- Carries a flashing beacon beside the left rear post of a forklift's overhead guard.
- Datum: the beacon's vertical axis, at the underside of its base.
- The base is 76 mm across and has one M8 thread in its underside, on the axis. The beacon weighs 0.23 kg and must stand level.
- The post's inner face is 73 mm to the left of the axis. The post is a steel tube, 120 mm deep there, from 14 mm behind the axis to 106 mm ahead of it, with 8 mm corners. As it rises it leans 3° toward the beacon and 4° forward.
- Vibration and shocks of 10 g on rough yards; rain.
- The beacon must be replaceable from below with one spanner.
- 300 a year.

A flat plate, welded by its edge to the post, keeps the beacon level and leaves its underside open to a spanner. It is laser cut from 5 mm S235 and needs no bend.

Round the beacon the plate is a 90 mm disc, so a 7 mm rim shows outside the base. Straight flanks run from the disc to a 90 mm long edge on the post. That edge lies from 5 to 95 mm ahead of the axis, which keeps the weld on the post's flat face and off its rounded corners. One 9 mm hole on the axis takes the M8 bolt.

Under a 10 g shock the beacon pulls with 23 N at 73 mm, or 1.7 N·m. The plate's own 0.41 kg adds 40 N at 54 mm, or 2.2 N·m. Over the 90 × 5 mm root the two make about 10 MPa, so the weld has ample reserve against vibration.

The model, in build123d:

```python
"""Beacon bracket.

The origin lies on the beacon's axis at the plate's underside, 5 below the beacon's base; x points right, y forward, z up.
"""

import math
from build123d import *

TOWER_Z = 930
GUARD_X = 560
GUARD_LEAN = 3
RAIL = 50
BEACON = (-392, -1284, 1780)
CLEAR = {3: 3.4, 4: 4.5, 6: 6.6, 8: 9, 10: 11, 12: 13.5, 16: 17.5, 20: 22, 24: 26}
CUT = Mode.SUBTRACT


def polar(r, angle, about=(0, 0)):
    return about[0] + r * math.cos(math.radians(angle)), about[1] + r * math.sin(math.radians(angle))


def heading(a, b):
    return math.degrees(math.atan2(b[1] - a[1], b[0] - a[0]))


def line_through(corners, closed):
    """Edges through corners (u, v), rounded corners (u, v, radius) and middles of arcs (u, v, "arc")."""
    spots, count, stops = [Vector(c[0], c[1]) for c in corners], len(corners), []
    for k, (corner, spot) in enumerate(zip(corners, spots)):
        radius = corner[2] if len(corner) > 2 else 0
        if radius and radius != "arc":
            back, on = (spots[k - 1] - spot).normalized(), (spots[(k + 1) % count] - spot).normalized()
            half = math.radians(back.get_angle(on)) / 2
            middle = spot + (back + on).normalized() * (radius / math.sin(half) - radius)
            stops += [(spot + back * radius / math.tan(half), False), (middle, True), (spot + on * radius / math.tan(half), False)]
        else:
            stops.append((spot, radius == "arc"))
    stops += stops[:closed]
    edges = []
    for k, (spot, middle) in enumerate(stops[:-1]):
        if middle:
            edges.append(Edge.make_three_point_arc(stops[k - 1][0], spot, stops[k + 1][0]))
        elif not stops[k + 1][1] and (stops[k + 1][0] - spot).length > 1e-6:
            edges.append(Edge.make_line(spot, stops[k + 1][0]))
    return Wire(edges)


def outline(*corners):
    """A sketch in the XY plane that faces +z."""
    face = Face(line_through(corners, True))
    return face if face.normal_at().Z > 0 else -face


def belt(*wheels):
    """The sketch inside a taut line round circles (u, v, radius), anticlockwise; a radius of 0 is a corner, a negative one is hollow."""
    ways = [heading(a, b) + math.degrees(math.asin((a[2] - b[2]) / math.dist(a[:2], b[:2]))) - 90 for a, b in zip(wheels, wheels[1:] + wheels[:1])]
    corners = []
    for k, (u, v, r) in enumerate(wheels):
        sweep = (ways[k] - ways[k - 1]) % 360 - 360 * (r < 0)
        corners += [polar(r, ways[k - 1], (u, v)), (*polar(r, ways[k - 1] + sweep / 2, (u, v)), "arc"), polar(r, ways[k], (u, v))] if r else [(u, v)]
    return outline(*corners)


def holes(d, points, plane=Location(), depth=None):
    """Holes at points of a plane: right through, or from the plane to a depth along its normal."""
    start, length = (-3000, 6000) if depth is None else (min(depth, 0), abs(depth))
    add([plane * Pos(*p, start) * Solid.make_cylinder(d / 2, length) for p in points], mode=CUT)


def guard_x(z, inset):
    """The half width of the guard at a height, so far inside its outer face."""
    return GUARD_X - inset / math.cos(math.radians(GUARD_LEAN)) - (z - TOWER_Z) * math.tan(math.radians(GUARD_LEAN))


x, y, z = BEACON
reach = -guard_x(z + 5, RAIL) - x
with BuildPart() as plate:
    extrude(belt((0, 0, 45), (reach, 95, 0), (reach, 5, 0)), 5)
    holes(CLEAR[8], [(0, 0)])

result = plate.part
```
